The spray tank stands on load cells, and four hand-operated bolts keep it on the frame in a tip-over. Please design the bolt. In normal use it must not touch the tank.

It slides across the flat top of a 30 mm wide beam. Take the beam's centre line as zero, with inward toward the tank. A shoulder screw, 8 mm across with 6 mm under its head, stands 8 mm inward; an 8 mm pin stands 8 mm outward. A nylon washer 0.8 mm thick goes under the head. A spring plunger with a 5 mm ball sits on the centre line, 10 mm to one side. The tank's wall is 26 mm inward. A niche in it, 48 mm wide, runs in to 47 mm, and its floor is a ledge 3 mm below the beam's top. The tank must drop past the open bolt.

Worst case is 370 N upward from the ledge. Wet, with spray mix. 12,000 a year.

A flat plate does this, so I laser it from 5 mm 7075-T6, drill it and anodise it. Plate and washer make 5.8 mm under a 6 mm shoulder, which leaves 0.2 mm to slide.

The tongue is 32 mm wide and reaches 41 mm inward: 15 mm over the ledge and 6 mm short of the niche's back. Lying on the beam, it clears the ledge by 3 mm. The load then acts 33 mm from the screw, 12.2 N m. Beside the slot 23.8 mm of width is left, or 99 mm³, so the stress is 123 MPa against a yield near 480.

One 8.2 mm slot runs over both screw and pin. They guide the bolt straight, and the slot's ends are the stops: on the pin when shut, on the screw after 20 mm. Open, the tip clears the tank by 5 mm. Two 4 mm holes, 20 mm apart, catch the ball at each end.

The waisted grip stands 12 mm out of the beam when shut and 32 mm when open, so an open bolt shows.

The part in build123d (millimetres):

```python
"""Tank latch."""

import math
from collections import namedtuple
from functools import cache
from build123d import *

Z = Vector(0, 0, 1)
CUT = Mode.SUBTRACT
PITCH = {3: 0.5, 4: 0.7, 5: 0.8, 6: 1, 8: 1.25, 10: 1.5, 12: 1.75}  # ISO 261 coarse
BEAM_W = 30
TANK_LATCH_W = 32
TANK_LATCH_T = 5
TANK_LATCH_TRAVEL = 20
TANK_LATCH_REACH, TANK_LATCH_PINS, TANK_LATCH_DETENT = 41, 8, 10  # from the side beam's centre line its tip, its screw and its pin; its detent from its own
SHOULDER_SCREW = (8, 6)
DETENT_NOTCH = 4
Hole = namedtuple("Hole", "at along d depth thread sink ream", defaults=(0, 0, False))


def outline(points, plane=Plane.XY):
    """A face through the corners (u, v) or (u, v, radius)."""
    corners, ends, edges = [Vector(p[0], p[1]) for p in points], [], []
    for k, (p, here) in enumerate(zip(points, corners)):
        back, on = (corners[k - 1] - here).normalized(), (corners[(k + 1) % len(points)] - here).normalized()
        r, half = p[2] if len(p) > 2 else 0, math.radians(back.get_angle(on)) / 2
        ends.append((here + back * r / math.tan(half), here + (back + on).normalized() * (r / math.sin(half) - r), here + on * r / math.tan(half)) if r else (here,))
    for before, corner in zip(ends[-1:] + ends, ends):
        if (before[-1] - corner[0]).length > 1e-6:
            edges.append(Edge.make_line(before[-1], corner[0]))
        if len(corner) > 1:
            edges.append(Edge.make_three_point_arc(*corner))
    if sum(a.cross(b).Z for a, b in zip(corners, corners[1:] + corners)) < 0:
        return outline(points[::-1], plane)
    return plane * Face(Wire(edges))


def oblong(u0, u1, v0, v1, r=0, plane=Plane.XY):
    return outline([(u0, v0, r), (u1, v0, r), (u1, v1, r), (u0, v1, r)], plane)


def drill(holes):
    tools = []
    for h in holes:
        r = (h.d - PITCH[h.d] if h.thread else h.d) / 2
        wall = [(h.sink / 2, 0), (h.d / 2, (h.sink - h.d) / 2)] if h.sink else [(h.d / 2, 0)]
        wall += [(h.d / 2, h.thread), (r, h.thread)] if h.thread else []
        profile = outline([(0, 0), *wall, (r, h.depth), (0, h.depth + 0.6 * r)], Plane.XZ)
        tools.append(Plane(h.at, z_dir=h.along) * Solid.revolve(profile, 360, Axis.Z))
    add(tools, mode=CUT)


TANK_LATCH_HOLES = [Hole((TANK_LATCH_DETENT, -y, 0), Z, DETENT_NOTCH, TANK_LATCH_T + 2) for y in (0, TANK_LATCH_TRAVEL)]


def tank_latch_outline():
    """The tongue points to -y, and the waisted grip stands out of the beam. The slot ends on the pin when it is shut, and on the screw when it is open."""
    w, edge, r = TANK_LATCH_W / 2, BEAM_W / 2, SHOULDER_SCREW[0] / 2 + 0.1
    side = [(w, -TANK_LATCH_REACH, 4), (w, edge - 2, 3), (w - 7, edge + 5, 4), (w + 1, edge + 12, 2)]
    slot = oblong(-r, r, -TANK_LATCH_PINS - TANK_LATCH_TRAVEL - r, TANK_LATCH_PINS + r, r)
    return outline(side + [(-u, v, radius) for u, v, radius in side[::-1]]) - slot


@cache
def make_tank_latch():
    """A slide bolt on the side beam. Its tongue stands clear over a ledge of the tank, so that the load cells carry all the weight."""
    with BuildPart() as latch:
        extrude(tank_latch_outline(), TANK_LATCH_T)
        drill(TANK_LATCH_HOLES)
    return latch.part


result = make_tank_latch()
```
